Design the moving body of a belt axis. Datum: midway between its two rods, at mid-length.

- The 14 mm rods lie 24.5 above and below. Each carries two ball bushes, 21 x 28, and a wiper outside each: flange 18.2 x 1, neck 16.3 x 2.8.
- Moments reach 7 N m; a bush may carry 640 N.
- Between the rods sits a belt anchor, 17.5 wide, 19 high and 45 long, from 13 below to 6 above. Its side toward the broad load face lies 10.1 out and has M3 threads, 1 below and 15 either way along. A free belt strand passes above it, its back at 10.6. One end of the anchor bears on a 5 mm pin, pressed through the slide's opposite wall 1 below and 25 along. Two belt clamps, 13.4 wide, slide in the anchor and on the same floor, out to 32 either way.
- The load sits on one broad and one narrow face and must clear end blocks that reach 16.5 and 38 there. Two 7 mm sleeves, 30 apart, enter each face by 1.5.
- Slots for size 3 nuts run lengthwise.
- Each end carries a cover, held by two buffers in 3 mm holes, 8 deep: one 14 below and 11 toward the broad load face, one 14 above and 9 away from it.

Limits: 80 long, 42 x 90. Dry indoor use; 3,000 a year.

Slots and anchor room run the full length, so the slide is an aluminium 6063-T6 extrusion, 35 x 78 mm, sawn to 70 mm and anodised. Its outline is shifted 1 mm both ways from the rods. The load faces thus lie at 18.5 and 40 mm, 2 mm clear of the end blocks.

Bush centres 34 mm apart turn 7 N m into 103 N a bush. Each 21 mm seat is bored right through from one end, up to a lip, so both bushes on a rod are in line. At the lip, an 18.5 mm pocket takes the wiper's flange and a 16.5 mm mouth its neck. The slide has no such seat at the bore's open end: there a separate ring, pressed in against the second bush, gives the other wiper the same pocket and mouth. A 6 mm spacer keeps the two bushes apart.

The anchor's room is 18.2 x 25.5 mm. That leaves only 1.0 mm of wall to one bush seat, the price of keeping the belt between the rods.

The anchor's screws go through the broad face's sleeve holes. Their counterbores are 4.8 deep, so the heads lie below the sleeves.

CAD program (build123d, mm):

```python
"""Slide. The origin is the section's centre, 1 mm from the datum between the rods toward each load face; these face -X and -Z, and Y runs along the rods."""

from build123d import *

SLIDE_L = 70
WIDTH, HEIGHT = 35, 78  # the outline that blocks and slide share
OFFSET = 1  # the rods lie this far off the section's centre both ways; in the slide the other way, so it stands 2 proud
ROD_PITCH = 49
ROD_SPOTS = [(-OFFSET, side * ROD_PITCH / 2 - OFFSET) for side in (1, -1)]  # in the blocks
BUSH_SPOTS = [(-x, -z) for x, z in ROD_SPOTS]  # in the slide
LEAD_IN = 0.3
EDGE_R = 0.4
SLOT_X, SLOT_Z = 10, 20
SLOT_MOUTH, SLOT_W, SLOT_FLOOR = 3.5, 7.4, 3
SLOT_LIP, SLOT_KNEE, SLOT_DEEP, SLOT_R = 1, 2, 4.2, 2
HOOK_DEEP, HOOK_LIP = 3.1, 1  # hooked slots for clamps that hold the end blocks down; the slide only shares the outline
HOOK_Z = (29.1, 30.2, 33.6, 35)  # foot of the ramp, its top, tip of the lip, roof
BAND_Z, BAND_W, BAND_DEEP = 9.5, 8, 0.4
ROOM_W, ROOM_FLOOR, ROOM_TOP, ROOM_R = 18.2, -12, 13.5, 3  # the slide's room for anchor, clamps and the free strand
BUSH_PILOT_D = 12.5
CENTRING_D = 7  # H7
BUSH_D = 21
MOUTH_D, MOUTH_L = 16.5, 3
WIPER_FLANGE_T = 1
WIPER_POCKET_D = 18.5  # takes the flange, so that each bush stops on the metal round it
CENTRING_PITCH = 30  # pairs of centring holes in the middle of the slide's two proud faces
SLEEVE_DEEP = 1.6  # they take half of a 7 x 3 centring sleeve ZBH-7
ANCHOR_PIN_D = 5
ANCHOR_PIN_Y = -25
PIN_GRIP = 0.02
ANCHOR_SCREW_HOLE = 3.4
ANCHOR_SINK_D, ANCHOR_SINK_DEEP = 6, 4.8  # their heads lie below the sleeves, in the broad face's centring holes
BUFFER_X, BUFFER_Z = 10, 14
BUFFER_HOLE_D = 3
BUFFER_HOLE_DEEP = 8


def buffer_spots(diagonal=1):
    """Places of two buffers in the section, on the rising (1) or the falling (-1) diagonal."""
    return [(diagonal * side * BUFFER_X, side * BUFFER_Z - OFFSET) for side in (1, -1)]


def frame_outline():
    """The outside of both extrusions."""
    with BuildSketch() as t_slot:  # opens toward +y, the face at y = 0
        half = [(SLOT_MOUTH / 2, 1), (SLOT_MOUTH / 2, -SLOT_LIP), (SLOT_W / 2, -SLOT_LIP), (SLOT_W / 2, -SLOT_KNEE), (SLOT_FLOOR / 2, -SLOT_DEEP)]
        Polygon(*[(-x, y) for x, y in half], *half[::-1], align=None)
        fillet(t_slot.vertices().group_by(Axis.Y)[0], SLOT_R)
    x, floor, lip = WIDTH / 2, WIDTH / 2 - HOOK_DEEP, WIDTH / 2 - HOOK_LIP
    foot, ramp, tip, roof = HOOK_Z
    with BuildSketch() as face:
        Rectangle(x, HEIGHT / 2, align=(Align.MIN, Align.MIN))
        with Locations((SLOT_X, HEIGHT / 2), Location((x, SLOT_Z), -90)):
            add(t_slot.sketch, mode=Mode.SUBTRACT)
        Polygon((x, foot), (x, tip), (lip, tip), (lip, roof), (floor, roof), (floor, ramp), align=None, mode=Mode.SUBTRACT)
        sharp = [v for v in face.vertices() if v.X > 0 and v.Y > 0 and all(e.geom_type == GeomType.LINE for e in face.edges() if v.distance_to(e) < 1e-6)]
        fillet(sharp, EDGE_R)
        with Locations(Location((x, BAND_Z), 90)):
            Trapezoid(BAND_W + BAND_DEEP, BAND_DEEP, 45, align=(Align.CENTER, Align.MIN), mode=Mode.SUBTRACT)
        mirror(about=Plane.YZ)
        mirror(about=Plane.XZ)
    return face.sketch


def slide_section():
    with BuildSketch() as face:
        add(frame_outline())
        with Locations((0, (ROOM_FLOOR + ROOM_TOP) / 2)):
            RectangleRounded(ROOM_W, ROOM_TOP - ROOM_FLOOR, ROOM_R, mode=Mode.SUBTRACT)
        with Locations(*BUSH_SPOTS):
            Circle(BUSH_PILOT_D / 2, mode=Mode.SUBTRACT)
    return face.sketch


def bore(d, deep, sink=LEAD_IN):
    """The room of a hole with a lead-in chamfer; its mouth is at z = 0."""
    with BuildPart() as hole:
        with BuildSketch(Plane.XZ):
            Polygon((0, 0), (0, -deep), (d / 2, -deep), (d / 2, -sink), (d / 2 + sink, 0), align=None)
        revolve(axis=Axis.Z)
    return hole.part


def on_face(point, normal):
    return Plane(point, z_dir=normal).location


def on_end(spots, end, length):
    """Places on the near (-1) or the far (1) end face of a piece of extrusion."""
    return [on_face((x, end * length / 2, z), (0, end, 0)) for x, z in spots]


rows = (-CENTRING_PITCH / 2, CENTRING_PITCH / 2)
with BuildPart() as slide:
    extrude(Plane.XZ * slide_section(), amount=SLIDE_L / 2, both=True)
    with Locations(*on_end(BUSH_SPOTS, 1, SLIDE_L)):  # bush seats and wiper pockets, from the far end
        add(bore(BUSH_D, SLIDE_L - MOUTH_L - WIPER_FLANGE_T), mode=Mode.SUBTRACT)
        Hole(WIPER_POCKET_D / 2, SLIDE_L - MOUTH_L)
    with Locations(*on_end(BUSH_SPOTS, -1, SLIDE_L)):
        add(bore(MOUTH_D, MOUTH_L), mode=Mode.SUBTRACT)
    for end in (1, -1):
        with Locations(*on_end([(-x, -z) for x, z in buffer_spots()], end, SLIDE_L)):
            add(bore(BUFFER_HOLE_D, BUFFER_HOLE_DEEP), mode=Mode.SUBTRACT)
    with Locations(*[on_face((0, y, -HEIGHT / 2), (0, 0, -1)) for y in rows]):  # the load is located on the two proud faces
        add(bore(CENTRING_D, SLEEVE_DEEP), mode=Mode.SUBTRACT)
    with Locations(*[on_face((-WIDTH / 2, y, 0), (-1, 0, 0)) for y in rows]):
        add(bore(CENTRING_D, SLEEVE_DEEP), mode=Mode.SUBTRACT)
        CounterBoreHole(ANCHOR_SCREW_HOLE / 2, ANCHOR_SINK_D / 2, ANCHOR_SINK_DEEP, WIDTH / 2)
    with Locations(on_face((WIDTH / 2, ANCHOR_PIN_Y, 0), (1, 0, 0))):
        add(bore(ANCHOR_PIN_D - PIN_GRIP, WIDTH / 2), mode=Mode.SUBTRACT)

result = slide.part
```
